Please design the left roof rail of a welded charging cabinet. It ties the tops of two posts together, carries the roof sheet and takes one of the two lifting eyes.

All lengths run forward from the inner face of the back panel. The front frame's inner face is at 490 mm. The posts are 40 mm square, with their axes at 39.5 and 268.5, and end 40 mm below the roof sheet. The rail joins all of these, in line with the posts.

The eye screws into a round steel boss, 24.8 mm in diameter and 40 long, with a 1 mm chamfer round each end, which stands upright at 50 mm, flush with the rail's top and underside. Each eye takes half of a 448 kg cabinet, 2200 N, on a vertical pull.

The finished body lives outdoors in road salt. Yearly need: 800.

A 40 mm square tube fills the height between posts and roof exactly and matches the posts' width, so every joint is a plain weld. It is S235, 3 mm thick, sawn to 490 mm to butt against the back panel and the front frame, and powder coated with the body.

A 25 mm hole through top and bottom takes the boss with 0.2 mm of play. The boss can then be welded to both walls, and the eye doesn't pull on one 3 mm wall alone. Most of the boss stands over the rear post, which hides the lower weld. So both welds are laid in the boss's chamfers and ground flush before the rail goes onto the posts.

The eye stands only 10.5 mm from the rear post's axis, so the lift hardly bends the rail: 2200 × 10.5 × 218.5 / 229 = 22 N m. At the hole, the weakest section, that gives about 10 MPa.

Both ends are closed by welding. A 6 mm hole in the underside, 178 mm from the rear end, lets the hot air out in the curing oven, and rain can't fall into it.

The model, in FreeCAD:

```python
"""Roof rail left.

x runs forward from the outer face of the 2 mm back panel, so the brief's lengths start at x = 2. z = 0 is the tube's axis, z up.
"""

import FreeCAD as App
import Part
from FreeCAD import Vector

T = 2  # thickness of back panel and front frame
SEAM_X = 360  # front edge of the cabinet's side wall
SIDE_X = SEAM_X / 2  # middle of that wall, where the vent hole goes
FRONT_X = 494
EYES = [(52, -255), (308, 255)]
TUBE, TUBE_WALL, TUBE_R = 40, 3, 5
BOSS_D = 25
RAIL_VENT = 6


def rounded_bar(x, w, length, r):
    """Square bar along +x, centred on the x axis, with rounded long edges."""
    bar = Part.makeBox(length, w, w, Vector(x, -w / 2, -w / 2))
    return bar.makeFillet(r, [e for e in bar.Edges if e.BoundBox.XLength > length / 2])


def square_tube(x, length):
    outer = rounded_bar(x, TUBE, length, TUBE_R)
    inner = rounded_bar(x, TUBE - 2 * TUBE_WALL, length, TUBE_R - TUBE_WALL)
    return outer.cut(inner)


eye_x = EYES[0][0]

part = square_tube(T, FRONT_X - 2 * T)
part = part.cut(Part.makeCylinder(BOSS_D / 2, TUBE, Vector(eye_x, 0, -TUBE / 2)))
part = part.cut(Part.makeCylinder(RAIL_VENT / 2, TUBE, Vector(SIDE_X, 0, 0), Vector(0, 0, -1)))

result = part
Part.show(result)
```
